This is the inboard half of the right track's housing on a window robot; 50,000 a year. It holds the wheel pins and closes the vacuum (2.2 kPa) above the belt.

Datum: drive axle at the belt's middle plane. x is forward, y away from the glass, depths inboard.

- Pins: 3 mm steel at x = 0 and 42, ends at depth 9. The belt pulls each with 24 N.
- Wheels: hubs to depth 5.75, flanges of radius 18.6 to depth 8.1. The belt runs between radii 16.2 and 20.
- Outer half: meets at depth 0. Screw posts, 4.9 mm, at (21, ±9.8) reach depth 5.2; another screw column ends at depth 0 at (30, 27.6).
- Chassis: floor at y = -15.2 with 2 mm foam, its opening 84.2 x 17 mm. Screw seats at x = -27.5 and 69.5, y = -7, on the middle plane, shared with the outer half. The glass lifts the unit with 21 N.
- The fan's wall stands at depth 12.

The pins decide the material: each is pressed into a boss only 3 mm deep and pulled sideways by the belt, so I use glass-filled PA6. It is moulded as an open half shell.

The shell is an arch of 21.1 mm inner radius round both wheels, which leaves 1.1 mm outside the belt. Its side wall is 1.8 mm thick and starts at depth 8.5, 0.4 mm from the flanges. Pin bosses of 7 mm come in to depth 6, and their 2.97 mm bores grip the pins.

The two screw posts of the outer half enter 5 mm sockets, which line the halves up. These sockets stand inside the belt loop and pass the wheel flanges by 1 mm. Their screw heads sink into cups from outside.

A tab takes the third screw above the arch. Each chassis lug carries half of its screw hole, so one screw clamps both halves. The open foot squeezes the 2 mm foam to 1.3 mm where the halves meet and, as its draft lifts it, to 1.5 mm under the side wall; that still seals the housing.

The model, in OpenSCAD:

```openscad
// Right inner case.

$fn = 96;

DRAFT = 1.0;
FINE_DRAFT = 0.5;
INNER_WALL = 1.8;
FOAM_FITTED = 1.4;
SMALL_CLEAR = 2.4;
SMALL_BOSS = 5.0;
LARGE_CLEAR = 3.2;
PIN_PRESS = 2.97;
LEAD_IN = 0.3;
BASE_Z = 3.0;
FLOOR_Z = BASE_Z + INNER_WALL;
AXLE_Z = 20.0;
WHEELBASE = 42.0;
HUB_D = 7.0;
CASE_R = 21.1;
CASE_Z = 8.5;
CASE_SIDE = 10.3;
PIN_BOSS_Z = 6.0;
CASE_FOOT = FLOOR_Z + FOAM_FITTED - 0.1 - AXLE_Z;
LUG_X = [-27.5, WHEELBASE + 27.5];
LUG_Y = -7.0;
LUG_T = 2.5;
LUG_W = 3.8;
TIES = [[WHEELBASE / 2, 9.8], [WHEELBASE / 2, -9.8]];  // screws between the halves
TIE_Z = -5.2;
TIE_CUP = [7.2, 4.7];
CAP_SCREWS = [[-14.0, 11.0], [30.0, -6.6], [30.0, 27.6]];  // the last stands on a column outside the arch
IDLER_PIN_L = 18.0;

axles = [[0, 0], [WHEELBASE, 0]];
eps = 0.01;

module between(x0, x1, y0, y1) {
    translate([min(x0, x1), min(y0, y1)])
        square([abs(x1 - x0), abs(y1 - y0)]);
}

// The convex outline at z0, extruded to z1 and narrowing on the way.
module drafted(z0, z1, draft = DRAFT) {
    rise = abs(z1 - z0);
    translate([0, 0, z0])
        mirror([0, 0, z1 < z0 ? 1 : 0])
            hull() {
                linear_extrude(eps) children();
                translate([0, 0, rise - eps])
                    linear_extrude(eps)
                        offset(delta = -rise * tan(draft)) children();
            }
}

// Round bosses that stand on z0, rooted slightly below it.
module boss(diameter, z0, z1, places = [[0, 0]], draft = DRAFT) {
    way = z1 > z0 ? 1 : -1;
    r = diameter / 2;
    for (p = places)
        translate(p)
            rotate_extrude()
                polygon([
                    [0, z0 - way * eps], [r, z0 - way * eps], [r, z0],
                    [r - abs(z1 - z0) * tan(draft), z1], [0, z1]
                ]);
}

// Holes that open at z0, with a lead-in there.
module bore(diameter, z0, z1, places = [[0, 0]], draft = 0, lead = 0) {
    way = z1 > z0 ? 1 : -1;
    r = diameter / 2;
    mouth = lead > 0 ? [[r + lead, z0], [r, z0 + way * lead]] : [[r, z0]];
    for (p = places)
        translate(p)
            rotate_extrude()
                polygon(concat(
                    [[0, z0 - way * eps], [r + lead, z0 - way * eps]],
                    mouth,
                    [[r - abs(z1 - z0) * tan(draft), z1], [0, z1]]
                ));
}

module arch(radius, foot) {
    polygon(concat(
        [[-radius, foot], [WHEELBASE + radius, foot]],
        [for (i = [0:60]) [WHEELBASE + radius * cos(i * 1.5), radius * sin(i * 1.5)]],
        [for (i = [60:120]) [radius * cos(i * 1.5), radius * sin(i * 1.5)]]
    ));
}

// Arch, side wall and lugs.
module case_half() {
    difference() {
        drafted(0, -CASE_SIDE) arch(CASE_R + INNER_WALL + 0.1, CASE_FOOT);
        drafted(eps, -CASE_Z, FINE_DRAFT) arch(CASE_R, CASE_FOOT - 2);
    }
    for (x = LUG_X) {
        root = x > 0 ? WHEELBASE + CASE_R + 1 : -CASE_R - 1;
        difference() {
            drafted(0, -LUG_W, FINE_DRAFT)
                between(root, x + (x > 0 ? 3.2 : -3.2), LUG_Y, LUG_Y + LUG_T);
            translate([x, LUG_Y, 0])
                rotate([90, 0, 0])
                    cylinder(d = LARGE_CLEAR, h = 4 * LUG_T, center = true);
        }
    }
}

module column() {
    column_x = CAP_SCREWS[2][0];
    column_y = CAP_SCREWS[2][1];
    corner_r = 2.9;
    drafted(0, -INNER_WALL)
        hull() {
            between(column_x - 3, column_x + 3, CASE_R + 1, CASE_R + 2);
            for (side = [-1, 1])
                translate([column_x + side * (3 - corner_r), column_y + 3 - corner_r])
                    circle(corner_r);
        }
}

difference() {
    union() {
        case_half();
        boss(HUB_D, -CASE_Z, -PIN_BOSS_Z, axles);
        boss(TIE_CUP[0], -CASE_Z, TIE_Z + 1, TIES);
        column();
    }
    bore(PIN_PRESS, -PIN_BOSS_Z, -IDLER_PIN_L / 2, axles, lead = LEAD_IN);
    bore(SMALL_BOSS, TIE_Z + 1, TIE_Z, TIES);
    bore(TIE_CUP[1], -CASE_SIDE, TIE_Z - INNER_WALL, TIES, DRAFT);
    bore(SMALL_CLEAR, TIE_Z, -CASE_SIDE, TIES);
    bore(SMALL_CLEAR, 0, -INNER_WALL - eps, [CAP_SCREWS[2]]);
}
```
